The tail of a propeller pod closes the motor's dry space and carries shaft, motor, fins and duct. It must come off as one unit.

Distances in mm aft of the joint face:
- Barrel ahead: 300 outside, 250 H8 sealing bore to -42, 4 mm dowel on radius 130.5.
- Clamp band: grips a 286 ridge, 5 wide at its crest and 7.4 at its 268 root.
- Motor plate: at -36, spigot 208, six M6 on radius 112.5.
- Two 25 x 52 x 15 bearings from 170, then a 52 mm spacer to 254.5.
- Seal carrier: spigot 70, face at 272, four M6 on radius 64.
- Four fin feet, 16 x 112, welded on every 90 degrees from 128, on an 18 degree slope.
- An M20 x 1.5 port for leak tests.

Loads: 800 N thrust both ways, 22 N·m, 10 bar outside. Twelve a year.

A hollow cone with a bearing tube inside it is a casting's shape: cut from solid, most of the metal would be chips. A356 casts soundly and takes the welds of the fin feet. It is poured in sand round a core, then turned from both ends.

The cone's wall is about 8 mm, and 1 MPa outside gives a hoop stress, on the 18 degree slope, of 1 x 134/(8.3 x cos 18°) = 17 MPa. The bearing tube joins the cone only at the aft end, beside the seal carrier, which leaves room round it for the core.

Welding pulls the casting, so the 52 H7 bore is finished after the feet are on. Its shoulder at 170 takes the thrust ahead. Two O-rings of 5.33 mm sit in the 250 f7 spigot in grooves 4.3 mm deep, squeezed by 19%. The ridge's rear flank leans, so the band draws the joint shut. The dowel's hole is 4.2 mm and takes the motor's torque.

CAD program (OpenSCAD, mm):

```openscad
// Tail cone. z runs aft from the joint face, and y points up in the vehicle: here UP means aft, DOWN ahead, and PORT down.

$fn = 96;
eps = 0.01;

UP = [0, 0, 0];
DOWN = [180, 0, 0];
PORT = [90, 0, 0];

POD_R = 150;
SPIGOT_R = 125;
NECK_R = 134;
RIDGE_R = 143;
RIDGE_TOP = 5;
RIDGE_FLARE = 2.4;
CONE_KNEE = [134, 92];
CONE_END = [75, 272];
CONE_FACE = -36;
CONE_MOUTH_R = 104;
BEARING_R = 26;
THRUST_Z = 170;

// Points from a to b on an arc of radius r that bulges to the right.
function arc(a, b, r, steps = 20) =
    let (
        l = norm(b - a),
        c = (a + b) / 2 + [a[1] - b[1], b[0] - a[0]] / l * sqrt(r * r - l * l / 4),
        from = atan2(a[1] - c[1], a[0] - c[0]),
        to = atan2(b[1] - c[1], b[0] - c[0])
    )
    [for (i = [0:steps]) let (t = from + (to - from) * i / steps) c + r * [cos(t), sin(t)]];

CONE_OUTSIDE = concat(
    [[CONE_MOUTH_R + 1, CONE_FACE], [SPIGOT_R - 1, CONE_FACE], [SPIGOT_R - 0.04, CONE_FACE + 2],
     [SPIGOT_R - 0.04, 0], [RIDGE_R, 0], [RIDGE_R, 21], [POD_R - 1, 21]],
    arc([POD_R, 22], CONE_KNEE, 380),
    [CONE_END]
);
CONE_SEATS = [
    [36, CONE_END[1]], [35, CONE_END[1] - 2], [35, 258], [BEARING_R + 1, 258],
    [BEARING_R, 257], [BEARING_R, THRUST_Z], [22.5, THRUST_Z], [22.5, 160]
];
CONE_ROOM = [
    [36, 160], [40, 164], [44, 222], [52, 230], [74, 230], [82, 224], [126, 90],
    [134, 56], [132, 36], [CONE_MOUTH_R - 4, 8], [CONE_MOUTH_R - 4, -30]
];
TAIL_CONE = concat(CONE_OUTSIDE, CONE_SEATS, CONE_ROOM,
                   [[CONE_MOUTH_R, -30], [CONE_MOUTH_R, CONE_FACE + 1]]);

DOWEL_AT = [0, 130.5, 0];  // clocks the tail and takes the motor's torque
DOWEL_D = 4;
DOWEL_L = 12;
CARRIER_SCREW_R = 64;
MOUNT_SCREW_R = 112.5;
TEST_PLUG_AT = [0, 145, 56];

module groove(floor_r, mouth_r, z0, z1, flare = 0) {
    polygon([
        [floor_r, z0], [mouth_r, z0 - flare], [mouth_r + eps, z0 - flare],
        [mouth_r + eps, z1], [floor_r, z1]
    ]);
}

// Half the section of a round piece.
module profile() {
    difference() {
        polygon(TAIL_CONE);
        groove(120.7, SPIGOT_R, -30, -23.4);
        groove(120.7, SPIGOT_R, -16, -9.4);
        groove(NECK_R, RIDGE_R, RIDGE_TOP + RIDGE_FLARE, 21, RIDGE_FLARE);
    }
}

// What a drill and its tap take out, going up from the mouth.
module bore(d, depth, thread = 0, pitch = 1, clear = eps) {
    r = d / 2;
    core = thread > 0 ? (d - pitch) / 2 : r;
    rotate_extrude()
        polygon(concat(
            [[0, -clear], [r, -clear]],
            thread > 0 ? [[r, thread], [core, thread]] : [],
            [[core, depth], [0, depth + core * tan(31)]]
        ));
}

difference() {
    rotate_extrude($fn = 360) profile();

    // mount screws
    for (k = [0:5])
        rotate([0, 0, 60 * k]) translate([MOUNT_SCREW_R, 0, CONE_FACE])
            rotate(UP) bore(6, 19, thread = 15);

    // carrier screws
    for (k = [0:3])
        rotate([0, 0, 45 + 90 * k]) translate([CARRIER_SCREW_R, 0, CONE_END[1]])
            rotate(DOWN) bore(6, 17, thread = 13);

    // dowel
    translate(DOWEL_AT) rotate(UP) bore(DOWEL_D + 0.2, DOWEL_L / 2 + 1);

    // test plug
    translate(TEST_PLUG_AT) rotate(PORT) bore(20, 25, thread = 22, pitch = 1.5, clear = 4);
}
```
